Each cord of a prosthetic hand ends on one of these, and a screw draws it to set that cord's length.

The datum is the face of the bar through which the screw comes. An M2 screw stands 10.5 mm out of it and turns without moving along. A fixed wall fills the first 3 mm. From there the part must travel 4.5 mm away from the bar, and nothing of it may lie further than 25 mm from the datum. Five sit side by side at 4.3 mm pitch, with walls 2.2 mm outside the outer axes, and nobody can hold them from outside while the screw turns.

The cord is 0.7 mm braided polyethylene, tied with a Palomar knot, which passes doubled. It pulls away from the bar, nearly in line with the screw at one end of the row and up to 50° to the side at the other, 60 N in a grip and 370 N at worst. Sharp edges would cut it. Damp, -20 to 45 °C. 2,000 a year.

What keeps it from turning is its own body: 4 mm square at 4.3 mm pitch, so that neighbours and walls hold it with 0.3 mm or less between them.

The body is 10.5 mm long and tapped M2 to 8.2 mm. Fully drawn in, the screw reaches 7.5 mm deep; at the slack end 3 mm of thread still hold, one and a half diameters.

Behind the body a tab 2 mm thick carries the eye. A doubled 0.7 mm cord needs 1.4 mm, so the hole is 1.6, opened to 2.4 at both mouths so that the cord bends over no sharp edge. Beside the hole about 4.5 mm² remain: 370 N in line gives 82 MPa, little for 6061-T6. At 50° to the side, 283 N bend the tab where it leaves the body, 2.5 mm from the far rim of the hole: 133 MPa, and 163 MPa with the 238 N that pull along it. 6061-T6 yields at about 240 MPa, so the tab holds.

The side view is laser-cut from 4 mm plate, and thread and eye are made in a jig. Tumbling smooths the edges.

CAD program (FreeCAD, mm):

```python
"""Trim pin. A square nut along x, with an eye for the cord.

The screw enters at x = 0, which lies 3 to 7.5 mm from the bar's face; +x leads away from the bar.
"""

import FreeCAD as App
import Part
from FreeCAD import Vector

M2 = 2
M2_PITCH = 0.4
TRIM_PIN = (4, 10.5)  # side and length of its square body, which can't turn between its neighbours
TRIM_EYE = (2, 4.5, 1.6, 2.4)  # thickness and length of the tab; hole and its mouths, for a Palomar knot
TRIM_THREAD, TRIM_DRILL = 8.2, 9.4  # depths
TRIM_EYE_X = TRIM_PIN[1] + TRIM_EYE[1] - TRIM_EYE[0] - TRIM_EYE[2] / 2

side, body = TRIM_PIN
tab, reach, eye, mouth = TRIM_EYE
core = (M2 - M2_PITCH) / 2

end = body + reach
outline = Part.makePolygon([
    Vector(end - tab / 2, tab / 2, 0),
    Vector(body, tab / 2, 0),
    Vector(body, side / 2, 0),
    Vector(0, side / 2, 0),
    Vector(0, -side / 2, 0),
    Vector(body, -side / 2, 0),
    Vector(body, -tab / 2, 0),
    Vector(end - tab / 2, -tab / 2, 0),
])
tip = Part.Arc(Vector(end - tab / 2, -tab / 2, 0), Vector(end, 0, 0), Vector(end - tab / 2, tab / 2, 0))
pin = Part.Face(Part.Wire(outline.Edges + [tip.toShape()])).extrude(Vector(0, 0, side))

pin = pin.cut(Part.makeCylinder(eye / 2, side, Vector(TRIM_EYE_X, -side / 2, side / 2), Vector(0, 1, 0)))
rims = [e for e in pin.Edges if isinstance(e.Curve, Part.Circle) and abs(e.Curve.Radius - eye / 2) < 1e-6]
pin = pin.makeChamfer((mouth - eye) / 2, rims)

points = [(0, 0), (TRIM_DRILL + 0.6 * core, 0), (TRIM_DRILL, core), (TRIM_THREAD, core), (TRIM_THREAD, M2 / 2), (0, M2 / 2), (0, 0)]
profile = Part.Face(Part.makePolygon([Vector(x, y, side / 2) for x, y in points]))
pin = pin.cut(profile.revolve(Vector(0, 0, side / 2), Vector(1, 0, 0), 360))

result = pin
Part.show(result)
```
